Where a leg of our delivery drone meets its skid, a fitting has to join two aluminium tubes. The skid is 18 mm in diameter and runs level; the strut is 16 x 1 mm and stands square to it. Their axes meet, and that point is the datum.

The strut's end is 17 mm from the datum. A 3.2 mm hole runs through it at 26 mm, square to both tubes. The skid passes straight through the fitting and must neither turn nor slide. The ground is 14 mm below the skid's axis, and the fitting should stay off it.

A hard landing pushes the strut down with 306 N. Expect mud, wet grass and knocks from kerbs. Technicians replace bent tubes with hand tools, so both must come out again. Four to an aircraft, 480 a year.

Both tubes have to be held and released with hand tools, so the fitting is a clamp rather than a glued joint. One slit, 1.5 mm wide, runs through the branch and along the top of the skid's bore. Two M3 bolts across it draw the fitting onto both tubes.

The first bolt, 13.5 mm from the skid's axis, passes between skid and strut and pinches the skid. The second, at 26 mm, goes through the strut's own hole, so the strut can't pull out even if the grip relaxes. Both have flat seats 20 mm apart for head and nut.

The strut stands on a shoulder at 17 mm. Its end has about 44 mm² on the nylon, so 306 N makes 7 MPa.

Walls are close to 3 mm, except under the upper bolt's head and nut, where the flat seats leave 1.95 mm over the strut. Round the skid the outside radius is 12 mm, which leaves 2 mm above the ground. The bores are 0.1 mm larger than the tubes.

Crossed bores and a slit are simple to sinter in PA12, which is tough and doesn't rust.

CAD program (FreeCAD, mm):

```python
"""Skid tee."""

import FreeCAD as App
import Part
from FreeCAD import Vector

M3_CLEAR = 3.4
SKID_D = 18
STRUT_D = 16
STRUT_S0 = 17
TEE_WALL = 3
TEE_PINCH_S = 13.5
TEE_BOLT_S = 26
TEE_SLIT = 1.5
LEG_MOUTH_D = 20


def outline(points):
    """A face within the points."""
    return Part.Face(Part.makePolygon(points + points[:1]))


def rod(d, start, end):
    way = Vector(*end) - Vector(*start)
    return Part.makeCylinder(d / 2, way.Length, Vector(*start), way)


def tee(run, length, branch, height, seat, *bolts):
    """Slit through its branch, so that its bolts draw it onto both tubes."""
    fitting = rod(run + 2 * TEE_WALL, (0, -length / 2, 0), (0, length / 2, 0))
    fitting = fitting.fuse(Part.makeCylinder(branch / 2 + TEE_WALL - 0.2, height)).removeSplitter()
    fitting = fitting.cut([rod(8.5, (-run, 0, z), (run, 0, z)) for z in bolts])
    fitting = fitting.fuse([rod(8.5, (-LEG_MOUTH_D / 2, 0, z), (LEG_MOUTH_D / 2, 0, z)) for z in bolts])  # flat seats for bolt and nut
    fitting = fitting.removeSplitter()

    r, y = run / 2 + 0.05, length / 2
    profile = outline([Vector(0, -y, 0), Vector(r + 0.6, -y, 0), Vector(r, 0.6 - y, 0),
                       Vector(r, y - 0.6, 0), Vector(r + 0.6, y, 0), Vector(0, y, 0)])
    fitting = fitting.cut(profile.revolve(Vector(0, 0, 0), Vector(0, 1, 0), 360))

    r = branch / 2 + 0.05
    profile = outline([Vector(0, 0, seat), Vector(r, 0, seat), Vector(r, 0, height - 0.6),
                       Vector(r + 0.6, 0, height), Vector(0, 0, height)])
    fitting = fitting.cut(profile.revolve(Vector(0, 0, 0), Vector(0, 0, 1), 360))

    fitting = fitting.cut(Part.makeBox(TEE_SLIT, length, height, Vector(-TEE_SLIT / 2, -length / 2, 0)))
    fitting = fitting.cut([rod(M3_CLEAR, (-run, 0, z), (run, 0, z)) for z in bolts])
    return fitting.removeSplitter()


result = tee(SKID_D, 34, STRUT_D, 34, STRUT_S0, TEE_PINCH_S, TEE_BOLT_S)
Part.show(result)
```
